A drone's foam top hatch is lifted at its rear edge by a gloved hand and held shut there by a spring latch, and this part gives the hand its hold and the latch its catch. Measured from a vertical line on the centreline, 14 mm ahead of the hatch's rear edge, the latch's level 3 mm bolt comes from behind and its tip stops 8 mm aft of the line; the latch's body begins 17 mm aft, and the hatch's outer skin lies 16 mm above the bolt's axis. In flight, suction pulls the hatch's rear up with about 15 N, in sun and up to 35 °C, and 300 are needed a year.

Hand and bolt act on the same spot of the hatch, so one piece serves both, and the pull never passes through foam between them. I print it in ASA, which stands sun, upright on its keeper.

The keeper is a block 12 mm wide that reaches from 5 mm below the bolt's axis up to the skin, and gives tall sides to bond to the foam. Its rear face is 13.4 mm aft of the line, so the bolt enters by 5.4 mm. The bore is 3.3 mm wide and 8 mm deep, which leaves 2.6 mm beyond the tip. Bearing pressure is 15 N / (3 × 5.4 mm) = 0.9 MPa.

Above the skin stands a round knob, 21 mm across and 11 mm high. It widens from a 12 mm neck, so that fingers get under it. The flare is about 45° and prints without support.

The model, in OpenSCAD:

```openscad
// Hatch grip. Knob, and below it the keeper that the latch bolt enters; the bolt's axis is at z = 0.

$fn = 96;

HATCH_PLAN = [[76, 0], [83, 40], [104, 72], [146, 97], [237, 118], [337, 128], [467, 132], [554, 133], [594, 130], [620, 117], [631, 95], [637, 55], [640, 0]];
GRIP_X = 626;
LATCH_Z = 183;
GRIP = [21, 11];
GRIP_Z = 199;
BOLT_D = 3;
eps = 0.01;

top = GRIP_Z - LATCH_Z;
back = HATCH_PLAN[len(HATCH_PLAN) - 1][0] - GRIP_X - 0.6;

module knob() {
    r = GRIP[0] / 2;
    h = top + GRIP[1];
    // The underside dips to a point inside the keeper, so that the two overlap.
    rotate_extrude()
        polygon([
            [0, top - 1], [6, top], [r, top + 5], [r, h - 2],
            [r - 2, h], [5, h], [4, h - 1], [0, h - 1]
        ]);
}

module keeper() {
    translate([-8, -6, -5])
        cube([back + 8, 12, top + 5]);
}

difference() {
    union() {
        knob();
        keeper();
    }
    // Bolt hole
    translate([back - 8, 0, 0])
        rotate([0, 90, 0])
            cylinder(d = BOLT_D + 0.3, h = 8 + eps);
}
```
